Behind each side seam of a submarine's flooded middle body, a strap must hold the edges of two 4 mm skins in line and take their M6 screws. It lies between two frame rings 1,420 mm apart; from the aft ring's face the screws come in pairs, 17 mm above and below the seam, at 190, 450, 710, 970 and 1,230 mm, and an M8 latch stud enters 17 mm above the seam at 20 mm and at 1,400 mm. The lower skin and its sonars hang on it with about 0.4 kN at 2 g; two straps are needed a year, for use in sea water.

The seam is straight and the hull flat here, so a length of 6061 flat bar does the job with a saw, a drill and a tap.

The bar is 60 × 10 mm. Ten millimetres gives the M6 screws ten turns of thread, and the bar needs no nuts, which nobody could reach once the skins are on. The load is small: 0.4 kN on the five lower screws is 80 N each. The thickness is there for the threads and to keep the skins' edges straight over the 260 mm between screws.

With rows 17 mm either side of the seam, 13 mm remains from each row to the bar's edge. The strap is 1,416 mm long and so clears each ring by 2 mm. Both latch holes lie 18 mm from its ends. The hole pattern is symmetrical about mid-length.

The model, in CadQuery:

```python
"""Middle strap.

x = 0 is its aft end, 2 mm forward of the aft ring's face; y runs up from the seam, and z = 0 is the face toward the skins.
"""

import cadquery as cq

X_JOINTS = (2445, 4025)
LATCH_OFFSET = 690
RING_T = 80
STRAP_W, STRAP_T, STRAP_ROW = 60, 10, 17  # butt straps behind the seams; screws each side of a seam

MID_STRAP_X = (X_JOINTS[0] + RING_T + 2, X_JOINTS[1] - RING_T - 2)
length = MID_STRAP_X[1] - MID_STRAP_X[0]
middle = (length / 2, 0, 0)

strap = (
    cq.Workplane("XY", origin=(0, 0, -STRAP_T))
    .box(length, STRAP_W, STRAP_T, centered=(False, True, False))
    # M6 seam screws
    .faces(">Z")
    .workplane(origin=middle)
    .rarray(2 * 520 / 4, 2 * STRAP_ROW, 5, 2)
    .hole(6)
    # M8 latch screws
    .faces(">Z")
    .workplane(origin=middle)
    .pushPoints([(-LATCH_OFFSET, STRAP_ROW), (LATCH_OFFSET, STRAP_ROW)])
    .hole(8)
)

result = strap
```
